We need a cover that keeps dust and water in round a grinding drum. Radii are from the drum's axis, heights from the floor, and angles run anticlockwise, seen from above, from the machine's right.

It sits on a round deck of radius 236 at height 262, held by eight evenly spaced M6 screws at radius 229, the first at 22.5°. The drum inside has radius 320 and its lid lies at 152; bearing caps on it reach radius 249 at height 185. Outside hangs a rubber skirt with an inner radius of 329, which suction pulls inwards and which must be backed down to height 32. The skirt rises 10 mm as the tools wear.

Also needed: an opening for a 50 mm suction tube at radius 283, 240° round; three M5 chain anchors at radius 278, at -42°, 90° and 222°, with room for the skirt's own chain nuts at height 82; and a 10 mm water elbow at height 82, 55° round. Yearly volume: 120.

Everything round this cover is round, and 120 a year won't pay for a press tool. Spinning needs only a mandrel, and the shape suits it: it never narrows on the way down, so the shell comes off freely.

I use 2 mm DC01, a soft sheet made for forming. A flat rim lies on the deck, a cone falls at about 43 degrees over the bearing caps, and a straight wall of 326 mm inside radius runs down to height 32. That leaves 6 mm round the drum and 1 mm to the skirt, which therefore rests on steel when the suction draws it in.

Three 30 mm windows let the skirt's chain nuts rise with it. The openings for screws, chains, water and suction tube are drilled after spinning. The suction tube is welded on, and then the whole shell is zinc-plated, so no bare weld is left in the slurry.

The model, in build123d:

```python
"""Shroud."""

import math
from build123d import *

CLEAR = {3: 3.4, 4: 4.5, 5: 5.5, 6: 6.6, 8: 9, 10: 11, 12: 13.5}  # ISO 273 medium


def polar(r, angle):
    return r * math.cos(math.radians(angle)), r * math.sin(math.radians(angle))


def circle_of(r, count, first=0):
    return [polar(r, first + 360 * k / count) for k in range(count)]


TOP_PLATE_Z = 250
TOP_PLATE_T = 12
DECK = TOP_PLATE_Z + TOP_PLATE_T
TOP_PLATE_R = 236
SHROUD_T, SHROUD_MOUTH, SHROUD_BEND = 2, 222, 6
SHROUD = [(SHROUD_MOUTH, DECK), (TOP_PLATE_R + 4, DECK), (326, 183), (326, 32)]
SHROUD_SCREWS = circle_of(229, 8, 22.5)
CHAIN_ANGLES = (-42, 90, 222)
CHAIN_TOP_R = 278
CHAIN_FOOT_Z = 82
NOZZLE_ANGLE = 55
NOZZLE_Z = 82
NOZZLE_D = 10
FLOAT_WINDOW, SKIRT_FLOAT = 30, 10  # the windows in which the chains' nuts rise with the skirt as the tools wear, and how far it rises
CONE_SLOPE = math.degrees(math.atan2(SHROUD[1][1] - SHROUD[2][1], SHROUD[2][0] - SHROUD[1][0]))
PORT_SPOT = polar(283, 240)
PORT_D = 50


def outline(points):
    """A face through corners (x, y) or (x, y, radius)."""
    spots, runs = [Vector(p[0], p[1]) for p in points], []
    for k, here in enumerate(spots):
        back, on = (spots[k - 1] - here).normalized(), (spots[(k + 1) % len(spots)] - here).normalized()
        r, half = (points[k][2] if len(points[k]) > 2 else 0), math.radians(back.get_angle(on)) / 2
        reach = r / math.tan(half)
        runs.append((here + back * reach, here + (back + on).normalized() * (r / math.sin(half) - r), here + on * reach) if r else (here,))
    arcs = [Edge.make_three_point_arc(*run) for run in runs if len(run) == 3]
    lines = [Edge.make_line(runs[k - 1][-1], run[0]) for k, run in enumerate(runs)]
    face = Face(Wire(arcs + lines))
    return face if face.normal_at().Z > 0 else -face


def beside(points, t):
    """The line that runs t to the left of an open one."""
    spots = [Vector(*p) for p in points]
    normals = [Vector(a.Y - b.Y, b.X - a.X).normalized() for a, b in zip(spots, spots[1:])]
    shifts = [(m + n) * (t / (1 + m.dot(n))) for m, n in zip([normals[0], *normals], [*normals, normals[-1]])]
    return [((p + s).X, (p + s).Y) for p, s in zip(spots, shifts)]


def folded(points, t, r):
    """The section of a bent sheet that lies to the left of the line through points; r is its inside radius."""
    other, spots = beside(points, t), [Vector(*p) for p in points]
    left = [(b - a).cross(c - b).Z > 0 for a, b, c in zip(spots, spots[1:], spots[2:])]
    near = [(*p, r + t * turn) for p, turn in zip(points[1:], left)]
    far = [(*p, r + t * (not turn)) for p, turn in zip(other[1:], left)]
    return outline([points[0], *near, points[-1], other[-1], *far[::-1], other[0]])


def rounds(d, z0, z1, spots=((0, 0),), mode=Mode.ADD):
    with Locations(*[(x, y, (z0 + z1) / 2) for x, y in spots]):
        Cylinder(d / 2, abs(z1 - z0), mode=mode)


def holes(d, z0, z1, spots=((0, 0),)):
    rounds(d, z0, z1, spots, Mode.SUBTRACT)


def rod(d, start, end, mode=Mode.ADD):
    way = Vector(end) - Vector(start)
    add(Solid.make_cylinder(d / 2, way.length, Plane(start, z_dir=way)), mode=mode)


def cross_hole(d, start, end):
    rod(d, start, end, Mode.SUBTRACT)


def along_slope(start, slope, length):
    """The point (y, z) that lies length from start, at slope degrees from +y."""
    y, z = polar(length, slope)
    return start[0] + y, start[1] + z


def on_cone(r, lift):
    """The point (r, z) that lies lift off the inside of the shroud's cone."""
    return along_slope((r, DECK - (r - SHROUD[1][0]) * math.tan(math.radians(CONE_SLOPE))), 90 - CONE_SLOPE, lift)


def radial(spot, angle):
    return (*polar(spot[0], angle), spot[1])


SHROUD_R, SHROUD_HOLES = SHROUD[-1][0], [*[(angle, CHAIN_FOOT_Z + SKIRT_FLOAT / 2, FLOAT_WINDOW) for angle in CHAIN_ANGLES], (NOZZLE_ANGLE, NOZZLE_Z, NOZZLE_D + 0.5)]

with BuildPart() as shroud:
    revolve(Plane.XZ * folded(SHROUD, SHROUD_T, SHROUD_BEND), Axis.Z)
    holes(CLEAR[6], DECK - 1, DECK + 3, SHROUD_SCREWS)
    holes(PORT_D, SHROUD[2][1], DECK, [PORT_SPOT])
    for angle in CHAIN_ANGLES:
        cross_hole(CLEAR[5], radial(on_cone(CHAIN_TOP_R, -2), angle), radial(on_cone(CHAIN_TOP_R, 4), angle))
    for angle, z, d in SHROUD_HOLES:
        cross_hole(d, radial((SHROUD_R - 2, z), angle), radial((SHROUD_R + SHROUD_T + 2, z), angle))

result = shroud.part
```
